We need the middle limb of a three-phase transformer core, the one that passes through the centre coils. Datum is its axis, halfway between the two yokes. The yokes' centre-lines lie 225 mm above and below; their strips and notches will be cut to match this limb.

The coils sit on a cylinder with an oval bore, 121 mm wide and 215 mm deep, whose ends are rounded to 60.5 mm radius. They are lowered over the standing limb, so at least 1.9 mm must stay free all round. Boards driven into the gap afterwards press on the limb's four sides and hold it together.

The coils give 7.45 V a turn at 50 Hz, and the flux density may reach 1.7 T. The whole core may lose 550 W at no load. It runs in oil at up to 100 °C. Quantity: 600 a year.

At 1.7 T the limb needs 7.45/(4.44 × 50 × 1.7) = 0.0197 m² of iron inside an oval bore. A single strip width would fill at most about 155 cm² of it. I use seven widths, from 116 mm in the middle to 40 mm at front and rear, stacked 204 mm deep. They give 208 cm² gross, about 200 cm² of iron, and 1.68 T. Every corner stays about 2 mm off the bore.

The strips are grain-oriented steel, sheared with the grain along the limb, where the flux runs. Thin strips keep eddy currents small.

Both ends are cut to a 90° point whose tip lies on the yoke's centre-line. There the flux divides to left and right across 45° joints. The tips shift by 5 mm either way between groups of strips, so that the joints overlap. Each group is only two strips of 0.27 mm, about 0.56 mm with their coating and play; the one in the middle has four. Inside a group the joints lie in line. In groups of 5 mm, or 18 strips, most of the flux would have to cross their gaps, which raises the no-load current and loss. The yokes' designer is asked to shift the notches in the same order, by 5 mm after every two strips.

The driven boards hold the stack, so it needs no bolts, and no holes that would cut into the iron.

The model, in FreeCAD:

```python
"""Centre limb."""

import math
import FreeCAD as App
import Part
from FreeCAD import Vector

PACKETS = ((116, 54), (110, 66), (100, 77), (90, 84), (76, 91), (60, 97), (40, 102))  # strip width, half the stack
BOOK_T, STEP_LAPS = 0.56, (-5, 0, 5)  # the thickest book of like strips, two of 0.27, in each half of the stack (the two at the middle join into one), and how far the joints of successive books are shifted
YOKE_SPAN = 450
FRONT = Vector(0, -1, 0)


def outline(corners, y=0):
    """A flat face through corners (u, v), at y in front of the XZ plane."""
    points = [Vector(u, 0, v) + FRONT * y for u, v in corners]
    return Part.Face(Part.makePolygon(points + points[:1]))


def stepped_stack(lamination):
    """Books of mitred strip stacked along y; lamination gives a strip's corners from half its width and the shift of its joints."""
    books, start = [], 0
    for width, half_stack in PACKETS:
        count = math.ceil((half_stack - start) / BOOK_T)
        books += [(width, start + k * (half_stack - start) / count, (half_stack - start) / count) for k in range(count)]
        start = half_stack
    pieces = []
    for k, (width, y, thickness) in enumerate(books):
        face = outline(lamination(width / 2, STEP_LAPS[k % len(STEP_LAPS)]), y)
        pieces.append(face.extrude(FRONT * thickness))
    pieces += [piece.mirror(Vector(0, 0, 0), FRONT) for piece in pieces]
    return pieces[0].multiFuse(pieces[1:]).removeSplitter()


z = YOKE_SPAN / 2

result = stepped_stack(lambda w, s: [(0, s - z), (w, s + w - z), (w, z - w - s), (0, z - s), (-w, z - w - s), (-w, s + w - z)])
Part.show(result)
```
